Inside a robot vacuum's dustbin this part covers the fan's scroll, carries its motor and supports the bin's latch button. Datum: fan axis, top of the scroll's wall; x right, y forward, z up.

- Scroll: radius 29.5 mm at 255 degrees, growing to 36 at 540, with an outlet to the rear from x = −62.4 to −8.6. It ends at the slots in the bin's round wall, whose inner radius is 164.1 about (−28, 122). Screw bosses at radius 33.6, 35.7 and 38.5, at 305, 35 and 160 degrees.
- Motor: 24.4 mm across, shaft down, face at z = −6 on a 1 mm rubber washer; boss 6.2 mm, two M3 holes 17 apart.
- Impeller: top at −0.6; free inside radius 16 down to −10. Only its 6 mm hub reaches that high; round the hub, the motor's screw heads have room down to −13.3.
- Filtered air enters from above and should cool the motor.
- Latch at (−28, −25): a spring, 8 mm outside, stands at z = 15. The button's 3.6 mm stem ends at 5.5 and must stop after 3 mm.
- Thumb: 20 N. 100,000 a year.

Three jobs meet above the scroll, and one ABS moulding does them all. A 2 mm plate lies on the scroll's wall and is held by three 2.2 mm screws.

The motor hangs in a cup of 25.4 mm bore in the middle of a 40 mm inlet. The cup dips into the impeller's free centre, which saves height, and three 1.8 mm vanes tie it to the plate. Air flows past the motor and down through the ring between cup and plate, about 570 mm² once the vanes are taken off. The cup's floor is at −7, so the rubber washer brings the motor's face to −6.

For the latch an 8.6 mm post rises from the plate to z = 15. The spring stands on its top, and the button's stem slides in its bore. The bore's floor at 2.5 mm stops the stem after 3 mm, so a hard thumb lands on this post and not on the spring.

CAD program (CadQuery, mm):

```python
"""Fan housing. Drawn in the robot's frame: the brief's datum lies at (28, -122, 34), and the axes point the same way."""

from math import cos, radians, sin, tan
import cadquery as cq

THIN = 1.8
DRAFT = 0.6  # degrees on hidden faces
PLAY = 0.2  # between moulded pieces
SMALL_CLEAR = 2.5
SMALL_BOSS = 4.6
SKIRT_R, SKIRT_Z, SIDE_DRAFT = 167, 22, 3
RELEASE_Y = -147
SEAM_Z = 36
SLOTS = 17
SLOT_PITCH = 3.05
SLOT_X = -7.5
MOTOR_370 = dict(d=24.4, long=30.8, boss=(6.2, 1.7), shaft=(2, 6.5), screw=3, holes=17)
BIN_WALL = 2.2
FAN_AT = (28, -122)
IMPELLER_D = 56
EYE_D = 40
FAN_Z = 28
FAN_PLATE_Z = 34
VOLUTE_FROM = 255
VOLUTE_TURN = 285
VOLUTE_GAP = (1.5, 8)
FAN_SCREW_ANGLES = (305, 395, 520)
LATCH_TRAVEL = 3
LATCH_SEAT_Z = 49
RELEASE_TIP_Z = 39.5  # the end of the release button's stem


def slope(angle):
    return tan(radians(angle))


def polar(radius, angle, centre=(0, 0)):
    return centre[0] + radius * cos(radians(angle)), centre[1] + radius * sin(radians(angle))


def post(d, root, tip, at):
    """A round post along z, d across at its tip and wider at its root."""
    high = abs(tip - root)
    return cq.Solid.makeCone(
        d / 2 + high * slope(DRAFT), d / 2, high, cq.Vector(*at, root), cq.Vector(0, 0, tip - root)
    )


def turned(at, *points):
    """Revolves an outline of (radius, z) about z."""
    return cq.Workplane("XZ", origin=(*at, 0)).polyline(points).close().revolve(360, (0, 0, 0), (0, 1, 0))


def wall_r(z):
    return SKIRT_R - (z - SKIRT_Z) * slope(SIDE_DRAFT)


def on_volute(angle, grow=0):
    least, most = VOLUTE_GAP
    return polar(IMPELLER_D / 2 + grow + least + (most - least) * (angle - VOLUTE_FROM) / VOLUTE_TURN, angle, FAN_AT)


def fan_screws():
    return [on_volute(angle, 3) for angle in FAN_SCREW_ANGLES]


def volute_plan(plane, grow=0):
    """The fan's spiral and its outlet to the slots"""
    left, right = SLOT_X - SLOTS * SLOT_PITCH / 2 - 1 - grow, SLOT_X + SLOTS * SLOT_PITCH / 2 + 1 + grow
    spiral = [on_volute(VOLUTE_FROM + VOLUTE_TURN * k / 6 + (grow * 3.5 if k == 0 else 0), grow) for k in range(7)]
    return (
        plane.moveTo(*spiral[0])
        .threePointArc(spiral[1], spiral[2])
        .threePointArc(spiral[3], spiral[4])
        .threePointArc(spiral[5], spiral[6])
        .lineTo(left, -158)
        .lineTo(left, -172)
        .lineTo(right, -172)
        .close()
    )


top, cup, floor = FAN_PLATE_Z + 2, MOTOR_370["d"] + 1, FAN_Z - 1
thick = top - FAN_PLATE_Z
plate = cq.Workplane(origin=(0, 0, FAN_PLATE_Z))

housing = (
    volute_plan(plate, THIN)
    .extrude(thick)
    .intersect(cq.Workplane(origin=(0, 0, FAN_PLATE_Z)).circle(wall_r(SEAM_Z) - BIN_WALL - 0.3).extrude(thick))
)

# fan screws
screws = cq.Workplane(origin=(0, 0, FAN_PLATE_Z)).pushPoints(fan_screws())
housing = housing.union(screws.circle((SMALL_BOSS + 1) / 2).extrude(thick, combine=False))
housing = housing.cut(screws.circle(SMALL_CLEAR / 2).extrude(thick, combine=False))

# eye of the fan
housing = housing.cut(
    turned(
        FAN_AT,
        (0, FAN_PLATE_Z),
        (EYE_D / 2, FAN_PLATE_Z),
        (EYE_D / 2, top - 1),
        (EYE_D / 2 + 1, top),
        (0, top),
    )
)

# motor cup and its spokes
spoke_in, spoke_out, spoke_high = cup / 2, EYE_D / 2 + 5, top + 3 - FAN_PLATE_Z
grow = spoke_high * slope(DRAFT)
spokes = (
    cq.Workplane(origin=(*FAN_AT, FAN_PLATE_Z))
    .polarArray((spoke_in + spoke_out) / 2, 30, 360, 3)
    .rect(spoke_out - spoke_in + 2 * grow, THIN + 2 * grow)
    .extrude(spoke_high, taper=DRAFT)
)
housing = (
    housing.union(post(cup + 3.4, FAN_PLATE_Z, floor - THIN, FAN_AT))
    .union(post(cup + 3.4, FAN_PLATE_Z, top + 6, FAN_AT))
    .union(spokes)
    .cut(post(cup, top + 6, floor, FAN_AT))
)

# motor seat
motor_boss = (
    cq.Workplane(origin=(*FAN_AT, floor - THIN))
    .circle((MOTOR_370["boss"][0] + 0.1) / 2)
    .extrude(THIN)
)
motor_screws = (
    cq.Workplane(origin=(*FAN_AT, floor - THIN))
    .pushPoints([(0, -MOTOR_370["holes"] / 2), (0, MOTOR_370["holes"] / 2)])
    .circle((MOTOR_370["screw"] + PLAY) / 2)
    .extrude(THIN)
)
housing = housing.cut(motor_boss).cut(motor_screws)

# seat and guide of the latch
latch_at = (0, RELEASE_Y)
housing = (
    housing.union(post(8.6, top, LATCH_SEAT_Z, latch_at))
    .cut(post(3.8, LATCH_SEAT_Z, RELEASE_TIP_Z - LATCH_TRAVEL, latch_at))
    .cut(
        # a bore with a lead-in chamfer
        turned(
            latch_at,
            (0, LATCH_SEAT_Z),
            (4.1 / 2 + 0.3, LATCH_SEAT_Z),
            (4.1 / 2, LATCH_SEAT_Z - 0.3),
            (4.1 / 2, LATCH_SEAT_Z - 1),
            (0, LATCH_SEAT_Z - 1),
        )
    )
)

result = housing
```
